An upright energy chain feeds a robot's lifting arm, and its fixed end needs a carrier that reaches round behind the arm. Take x to the right of the arm's middle, y back from the slide's rear face and z up from the guide beam's middle. The arm fills x -20 to 20 and y up to 90. The chain is 40 wide, centred at x = -28, and its fixed side needs a face at y = 329, with two M4 screws at z = 407 and 433 and support up to about 700. The slide's top edge is at z = 280; it has M5 threads at x = 80, z = 130, 180 and 230. A 25 mm square bar, 300 long, also stands out from it at x = 62 to 87, centred at z = 262, with M5 threads at y = 40, 122, 204 and 286. The chain weighs about 1 kg, and the slide shakes it sideways at 5 m/s². One per robot, 300 robots a year.

The load is small, but the reach is long and the shaking goes sideways, across the sheet. I use 4 mm 5052, which bends well and is light, laser-cut and bent four times.

A web at x = 58 runs back past the arm to a 126 mm wide back, where two clinch nuts take the chain's bracket. The back reaches z = 725. A foot at the front takes the three slide screws. Alone, its 135 mm of 4 mm sheet would be a weak hinge: I = 135 x 4³ / 12 = 720 mm⁴. So the web is screwed along the square bar, whose I is 25⁴ / 12 = 32,550 mm⁴.

A 30 mm lip stiffens the back's free edge, and another stiffens the web's front edge. That one starts at z = 290, above the slide. The web's lower edge slopes up toward the back, and a 150 x 270 window with 25 mm corners removes weight from its middle.

The model, in CadQuery:

```python
"""Chain mast. Here y counts from the slide's front face, 15 before its rear face, so each y is 15 more than in the brief."""

import math
import cadquery as cq


def grid(us, vs):
    return [(u, v) for u in us for v in vs]


def row(count, pitch, middle=0):
    return [middle + (k - (count - 1) / 2) * pitch for k in range(count)]


M5_CLEAR = 5.5  # ISO 273
GUIDE_HEIGHT = 30  # profile rail and block of size 20, ISO 12090
SLIM_CHAIN_H = 25
CHAIN_R = 100
SHOE_LIFT = 4
SHOE_HOLES = 26
CLINCH_HOLE = 5.4  # for M4 clinch nuts
PLATE_T = 4
SLIDE_T = 15
ARM_D = 60
LUG_T = 6
LIFT_CHAIN_X = -28
LIFT_BEND_Y = SLIDE_T + GUIDE_HEIGHT + ARM_D + LUG_T + SHOE_LIFT + SLIM_CHAIN_H / 2 + CHAIN_R  # in the slide's frame
LIFT_SHOE_Z = 420
MAST_X, MAST_Z, MAST_FLANGE = (-68, 58), (110, 725), 92
MAST_Y = LIFT_BEND_Y + CHAIN_R + SLIM_CHAIN_H / 2 + SHOE_LIFT
MAST_KNEE, MAST_FALL, MAST_WINDOW = 240, 52, (140, 290, 390, 660)
MAST_SCREWS, MAST_LIP = grid((80,), row(3, 50, 180)), (30, 290)  # the lip's edge and its lower end
SPAR_SIDE = 25
SPAR_Z = 262
SPAR_SCREWS = grid(row(4, 82, 178), (SPAR_Z,))


def folded(start, end, near, far, inside, outside):
    """Sheet between two paths (x, y), its bends rounded at the inside and outside corners, the inside radius one thickness."""

    def at(corners):
        return lambda e: any(math.hypot(e.Center().x - x, e.Center().y - y) < 0.01 for x, y in corners)

    sheet = cq.Workplane("XY", origin=(0, 0, start)).polyline(near + far[::-1]).close().extrude(end - start)
    sheet = sheet.edges("|Z").filter(at(inside)).fillet(PLATE_T)
    return sheet.edges("|Z").filter(at(outside)).fillet(2 * PLATE_T)


(left, right), (low, top) = MAST_X, MAST_Z
foot_top, front, back = SPAR_Z - SPAR_SIDE / 2 - 4.5, SLIDE_T + 10, MAST_Y + PLATE_T
outer_left, outer_right, flange_back = left - PLATE_T, right + PLATE_T, SLIDE_T + PLATE_T

mast = folded(
    low, top,
    near=[(left, MAST_Y - 30), (left, MAST_Y), (right, MAST_Y), (right, SLIDE_T), (MAST_FLANGE, SLIDE_T)],
    far=[(outer_left, MAST_Y - 30), (outer_left, back), (outer_right, back), (outer_right, flange_back), (MAST_FLANGE, flange_back)],
    inside=[(left, MAST_Y), (right, MAST_Y), (outer_right, flange_back)],
    outside=[(outer_left, back), (outer_right, back), (right, SLIDE_T)],
)

side_view = (
    cq.Workplane("YZ", origin=(outer_left, 0, 0))
    .polyline([(SLIDE_T, low), (SLIDE_T + 45, low), (MAST_Y - 36, MAST_KNEE), (back, MAST_KNEE), (back, top),
               (MAST_Y - 36, top), (front, top - MAST_FALL), (front, foot_top), (SLIDE_T, foot_top)])
    .close()
    .extrude(MAST_FLANGE - outer_left)
)
mast = mast.intersect(side_view)

lip = folded(
    MAST_LIP[1], top - MAST_FALL,
    near=[(right, front), (right, flange_back), (MAST_LIP[0], flange_back)],
    far=[(outer_right, front), (outer_right, SLIDE_T), (MAST_LIP[0], SLIDE_T)],
    inside=[(right, flange_back)],
    outside=[(outer_right, SLIDE_T)],
)
mast = mast.union(lip)

y0, y1, z0, z1 = MAST_WINDOW
window = (
    cq.Workplane("YZ", origin=(right, (y0 + y1) / 2, (z0 + z1) / 2))
    .rect(y1 - y0, z1 - z0)
    .extrude(PLATE_T)
    .edges("|X")
    .fillet(25)
)
mast_holes = cq.Workplane("XZ", origin=(0, SLIDE_T, 0)).pushPoints(MAST_SCREWS).circle(M5_CLEAR / 2).extrude(-PLATE_T)
spar_holes = cq.Workplane("YZ", origin=(right, 0, 0)).pushPoints(SPAR_SCREWS).circle(M5_CLEAR / 2).extrude(PLATE_T)
shoe_holes = (
    cq.Workplane("XZ", origin=(0, MAST_Y, 0))
    .pushPoints(grid((LIFT_CHAIN_X,), row(2, SHOE_HOLES, LIFT_SHOE_Z)))
    .circle(CLINCH_HOLE / 2)
    .extrude(-PLATE_T)
)

result = mast.cut(window).cut(mast_holes).cut(spar_holes).cut(shoe_holes)
```
